This part carries a robot's battery and slides out rearward with it for exchange.

- Pack: 130 wide, 240 long, 135 high, 6.7 kg, cushioned by 5 mm foam pads on every side.
- Datum: top of the chassis plate, midway between the rear posts, at their rear faces. The part rests on the plate.
- Rear posts: inner faces 148 apart. Each has a rearward M4 stud, 84 from the middle and 30 up, with a foot 5.5 wide and 1 high. A flange nut on a washer 12 wide and 1.6 thick holds the part there.
- Front posts: inner faces 100 apart, from 265 to 285 ahead of the datum.
- A fixed bar, 3 thick, lies on the front posts' front faces with its lower edge 60.2 up. Its slots let it be set up to 2.5 higher or lower at assembly, before its nuts are tightened. It must hold the part's front end down, out of reach of any tool.
- A strap over the pack is fixed by one M4 screw at each end, 279 apart and 60 up, driven from above.
- Jolts: three times the pack's weight.
- 200 a year.

The pack must be held on all sides yet leave through a 148 mm gap. An open box folded from 1.5 mm DC01 measures 142 mm outside, which leaves 3 mm at each post. Inside it is 139 × 249 mm, so the 5 mm side pads are squeezed by 0.5 mm.

The front and rear walls fold outward at 60 mm into lips 80 mm wide. Both take a pressed-in nut for the strap. The front lip runs on between the front posts, 10 mm clear of each, and under the fixed bar with 0.2 mm of play. Folds vary by more than that, so the bar is set on the lip over a 0.2 mm feeler when the tray is first put in. The lip's last 9 mm slope down by 25 degrees, so that it finds its way under the bar unseen.

The rear wall is wider than the box and forms two ears that lie on the posts. They stop the tray at the right depth, and their 7 mm holes pass over the studs with room for tolerance. The blank is laser cut and folded, the corners are welded, and the whole is zinc plated.

The part in build123d (millimetres):

```python
"""Battery tray. The origin lies under the middle of the floor, 124.5 ahead of the brief's datum; y points forward."""

from functools import cache
from build123d import *

SHEET = 1.5
SHOULDER = 2 * SHEET  # outside radius of a fold in the thin gauge
SEAM_GAP = 0.2  # between flanges that meet at a welded corner
POST_XS = (84, 60)
BATTERY = (130, 240, 135)
DRAWER = (BATTERY[0] + 9, BATTERY[1] + 9, 60)  # inside of the battery tray: the side pads are squeezed by 0.5
DRAWER_LIP, DRAWER_EAR, DRAWER_STUD_Z, DRAWER_HOLE = (80, 35.5), 95, 30, 7  # the front lip passes 10 from each post
RAMP_AT, RAMP_L, RAMP_ANGLE = 41, 9, 25  # it ends in a ramp, which finds its way under the keeper bar
STRAP_SCREW = DRAWER[1] / 2 + 15
CLINCH = {4: 5.4, 6: 8.7}  # holes for self-clinching nuts
UP = (Align.CENTER, Align.CENTER, Align.MIN)
SIGNS = (-1, 1)
STRAP_SCREWS = [(0, s * STRAP_SCREW) for s in SIGNS]


def folded(*points, t=SHEET, r=None, radii=None):
    """The section of a folded sheet, which lies to the left of the line through the points; r is the inside radius, or radii has one for each fold."""
    line, radii = [Vector(p) for p in points], radii or [r or t] * len(points)
    ways = [(b - a).normalized() for a, b in zip(line, line[1:])]
    lefts = [Vector(-w.Y, w.X) for w in ways]
    far = [p + (a + b) * (t / (1 + a.dot(b))) for p, a, b in zip(line, lefts[:1] + lefts, lefts + lefts[-1:])]
    with BuildSketch() as section:
        Polygon(*line, *far[::-1], align=None)
        for near, other, a, b, radius in zip(line[1:], far[1:], ways, ways[1:], radii):
            outer, inner = (near, other) if a.cross(b).Z > 0 else (other, near)
            fillet(section.vertices().sort_by_distance(outer)[0], radius + t)
            fillet(section.vertices().sort_by_distance(inner)[0], radius)
    return section.sketch


def open_box(x, y, tall, lip):
    """A floor with four walls; front and rear are folded outward to lips."""
    wall = tall - SHOULDER
    with BuildPart() as box:
        with BuildSketch(Plane.XZ):  # floor and sides
            add(folded((-x, wall), (-x, 0), (x, 0), (x, wall)))
        extrude(amount=y - SHOULDER, both=True)
        with BuildSketch(Plane.YZ):  # front and rear
            add(folded((-y, wall), (-y, 0), (y, 0), (y, wall)))
        extrude(amount=x - SHOULDER, both=True)
        with BuildSketch(Plane.YZ):  # their lips
            add(folded((y, SHOULDER), (y, tall - SHEET), (y + lip[1], tall - SHEET)))
            mirror(about=Plane.YZ)
        extrude(amount=lip[0] / 2, both=True)
    return box.part


@cache
def make_battery_tray():
    x, y, tall = DRAWER[0] / 2 + SHEET, DRAWER[1] / 2 + SHEET, DRAWER[2]
    wall = tall - SHOULDER
    with BuildPart() as tray:
        add(open_box(x, y, tall, DRAWER_LIP))
        with BuildSketch(Plane.YZ):  # the front lip runs on into its ramp
            crest = Vector(y + RAMP_AT, tall - SHEET)
            add(folded((y + DRAWER_LIP[1], tall - SHEET), crest, crest + Vector(RAMP_L, 0).rotate(Axis.Z, -RAMP_ANGLE)))
        extrude(amount=DRAWER_LIP[0] / 2, both=True)
        with Locations([(s * (x - SHEET / 2), 0, SHOULDER) for s in SIGNS]):  # walls run on to close the corners
            Box(SHEET, DRAWER[1] - 2 * SEAM_GAP, wall - SHOULDER, align=UP)
        with Locations((0, y - SHEET / 2, SHOULDER)):
            Box(2 * x, SHEET, wall - SHOULDER, align=UP)
        with BuildSketch(Plane.XZ.offset(y)):  # the rear wall runs on as two ears, which lie on the posts
            with Locations((0, tall / 2)):
                RectangleRounded(2 * DRAWER_EAR, wall - SHOULDER, 4)
            with Locations([(s * POST_XS[0], DRAWER_STUD_Z) for s in SIGNS]):
                Circle(DRAWER_HOLE / 2, mode=Mode.SUBTRACT)
        extrude(amount=-SHEET)
        with Locations(STRAP_SCREWS):
            Hole(CLINCH[4] / 2)
    return tray.part


result = make_battery_tray()
```
